Design the arm that trails a squeegee behind a floor robot. It swings on an upright axis and carries the squeegee at its rear end.

All positions are from the robot's middle, y to the rear, z from the floor. The swing axis is at y = 115; a stainless pivot boss 26 mm in diameter stands there. Ahead of it is a flat steel wall at y = 91, which must stop the swing at 15° each way. Two centring springs start at (±27, 104) and need 81 mm between their posts.

The squeegee's top face is at z = 44. Two M8 hand knobs screw into it at (±65, 290), and a suction pipe 32 mm in diameter, with a 36 mm hose above, rises at (0, 294). If the squeegee catches on something as the robot drives forward, it must pull free without damage.

The squeegee weighs 30 N, centred 147 mm behind the axis. Everything is wet with detergent. We build 300 a year.

A flat arm lying on the squeegee does the whole job, so this is one laser-cut plate of 5 mm stainless 304, which also welds to the boss. The weakest section is across the boss hole, where 54 - 26.2 = 27.8 mm remain: 30 × 147 / (27.8 × 5²/6) = 38 MPa.

The rear end is a fork. Its 46 mm gap leaves 7 mm each side of the suction pipe. The knobs sit in slots 8.5 mm wide that are open to the rear, because a caught squeegee is dragged that way: it slides out of the slots and takes its knobs along.

The front corners are the stops. At x = ±27 they lie at y = 97.4, and a 15° turn brings them to the wall at y = 91. The plate widens to 72 mm round y = 185 to hold the two M3 threads for the spring posts, 81 mm behind the springs' front ends.

CAD program (build123d, mm):

```python
"""Squeegee arm. Its shoulders meet the steel wall at y = 91 at the ends of the swing; the open slots let the tool pull free."""

import math
from build123d import *

Z = Vector(0, 0, 1)
SIDES = (1, -1)  # left, right
FOOT = (Align.CENTER, Align.CENTER, Align.MIN)
SWING_Y = 115
SWING = 15
BOSS_D = 26
HEAD_Y = 91
ARM_T = 5
SPRING_X = 27
SPRING_Y = (104, 185)
CARRIER_Z = (24, 44)
STUD = (65, 290)


def at(point, up=Z, across=None):
    """A place whose z axis points along up."""
    return Location(Plane(point, x_dir=across, z_dir=up))


def both(half):
    """A symmetric outline from its half at +x."""
    return [*half, *[(-p[0], *p[1:]) for p in reversed(half) if p[0]]]


def outline(points, radius=0):
    """A face through corners (u, v) or (u, v, radius)."""
    face = Face(Wire.make_polygon([p[:2] for p in points]))
    for p in points:
        if r := p[2] if len(p) > 2 else radius:
            face = face.fillet_2d(r, [face.vertices().sort_by_distance((*p[:2], 0))[0]])
    return face if face.normal_at().Z > 0 else -face


def prism(plane, shape, start, end):
    """The flat shape, drawn on plane, from one height above it to another."""
    return Solid.extrude((plane.offset(start) * shape).face(), plane.z_dir * (end - start))


def holes(d, points, along, depth):
    """Holes from these points, along a direction."""
    with Locations(*[at(p, along) for p in points]):
        Cylinder(d / 2, depth, align=FOOT, mode=Mode.SUBTRACT)


def slot(a, b, width):
    a, b = Vector(a), Vector(b)
    with BuildSketch() as shape:
        with Locations((a + b) / 2):
            SlotCenterToCenter((b - a).length, width, rotation=math.degrees(math.atan2(b.Y - a.Y, b.X - a.X)))
    return shape.face()


swing = math.radians(SWING)
shoulder = SWING_Y - (SWING_Y - HEAD_Y - 27 * math.sin(swing)) / math.cos(swing)
half = [(10, shoulder - 2, 0), (27, shoulder, 0), (27, 135, 30), (36, 176, 10), (36, 196, 10), (24, 216, 20), (24, 238, 20), (86, 264, 10), (86, 304, 5), (23, 304, 4), (23, 270, 18)]
with BuildPart() as p:
    add(prism(Plane.XY, outline(both(half)), CARRIER_Z[1], CARRIER_Z[1] + ARM_T))
    add([prism(Plane.XY, slot((s * STUD[0], STUD[1]), (s * STUD[0], 320), 8.5), 0, 60) for s in SIDES], mode=Mode.SUBTRACT)
    holes(BOSS_D + 0.2, [(0, SWING_Y, CARRIER_Z[1])], Z, ARM_T)
    holes(3, [(s * SPRING_X, SPRING_Y[1], CARRIER_Z[1]) for s in SIDES], Z, ARM_T)

result = p.part
```
